Between a robot's tool flange and its suction gripper we need a rigid link. The flange is ISO 9409-1-31.5-4-M5: 40 mm across, a 20 H7 recess 3 mm deep, four M5 threads on a 31.5 mm circle at 45°, and a 5 H7 pin hole on that circle at 0°. Below, the gripper's plate has a 12 mm centre hole, 6 mm deep, and four 5.5 mm holes on a 29 mm circle, the first at 0°. Hose fittings end 16 mm above that plate, and the hoses need at least 35 mm more below the flange to bend away. At worst 10 kg pushes sideways at 1 g, 109 mm below the flange face, with 9 N m of torque. It is accelerated with every pick and gets sprayed. 200 a year.

The shape is round but for some notches, so I turn it from 6061 bar and mill those afterwards.

It is 59 mm from face to face, which leaves 43 mm for the hoses above their fittings. The shank is 22 mm across. Just under its 6 mm top flange the side load gives 98 N × 103 mm = 10 N m, or 10 MPa.

At the top a 19.98 mm pilot and a pressed-in 5 mm pin locate it. At the bottom a 38 mm foot, 8 mm thick, has four M5 threads and a short spigot for the plate's centre hole.

The flange screws go in from below, so the foot would cover them. Four notches, 9 mm wide at 45°, let the 8.5 mm heads and their key pass, between the foot's threads.

The part in build123d (millimetres):

```python
"""Tool stem; z = 0 lies 64 mm above the face of the robot's tool flange, and z points up."""

import math
from build123d import *

CLEAR = {3: 3.4, 4: 4.5, 5: 5.5, 6: 6.6, 8: 9, 10: 11, 12: 13.5}
DOWEL_SEAT = 4.98  # reamed undersize, so that a 5 mm dowel stays in
FLANGE_D = 40
FLANGE_Z = -64
FLANGE_PCD = 31.5
FLANGE_RECESS = 20
STEM_D, STEM_FLANGE_T, STEM_FOOT, STEM_Z, STEM_PCD, STEM_SPIGOT, STEM_NOTCH = 22, 6, (38, 8), -123, 29, 12, 9
STEM_PILOT = FLANGE_RECESS - 0.02
DOWN = (Align.CENTER, Align.CENTER, Align.MAX)


def polar(r, angle):
    return (r * math.cos(math.radians(angle)), r * math.sin(math.radians(angle)))


def ring_of(diameter, count, start=0):
    return [polar(diameter / 2, start + 360 * k / count) for k in range(count)]


def outline(corners, plane=Plane.XY):
    """A closed outline through (x, y) or (x, y, corner radius)."""
    with BuildSketch() as sketch:
        Polygon(*[c[:2] for c in corners], align=None)
        for c in corners:
            if len(c) > 2 and c[2]:
                fillet(sketch.vertices().sort_by_distance((c[0], c[1], 0))[0], c[2])
    return plane * sketch.sketch


def lathe_outline(corners):
    """Half a section of a round piece, as (radius, z)."""
    return outline(corners, Plane.XZ)


def hole(d, depth):
    Cylinder(d / 2, depth, align=DOWN, mode=Mode.SUBTRACT)


FLANGE_SCREWS = ring_of(FLANGE_PCD, 4, 45)
FLANGE_DOWEL = (FLANGE_PCD / 2, 0)
STEM_SCREWS = ring_of(STEM_PCD, 4)

r, rim, pilot, foot, spigot = STEM_D / 2, FLANGE_D / 2, STEM_PILOT / 2, STEM_FOOT[0] / 2, STEM_SPIGOT / 2 - 0.02
under, over = FLANGE_Z - STEM_FLANGE_T, STEM_Z + STEM_FOOT[1]
with BuildPart() as stem:
    revolve(lathe_outline([(0, FLANGE_Z + 2.5), (pilot - 0.5, FLANGE_Z + 2.5), (pilot, FLANGE_Z + 2), (pilot, FLANGE_Z), (rim, FLANGE_Z), (rim, under), (r, under), (r, over), (foot, over), (foot, STEM_Z),
                           (spigot, STEM_Z), (spigot, STEM_Z - 3.5), (spigot - 0.5, STEM_Z - 4), (0, STEM_Z - 4)]), Axis.Z)
    with Locations((0, 0, FLANGE_Z)):
        with Locations(*FLANGE_SCREWS):
            hole(CLEAR[5], STEM_FLANGE_T)
        with Locations(FLANGE_DOWEL):
            hole(DOWEL_SEAT, STEM_FLANGE_T)
    with BuildSketch(Plane.XY.offset(over)):  # notches that let the flange screws and their key pass
        with PolarLocations(FLANGE_PCD / 2 + 5, 4, 45):
            SlotCenterToCenter(10, STEM_NOTCH)
    extrude(amount=-STEM_FOOT[1], mode=Mode.SUBTRACT)
    with Locations(*[(*p, over) for p in STEM_SCREWS]):
        hole(5, STEM_FOOT[1])

result = stem.part
```
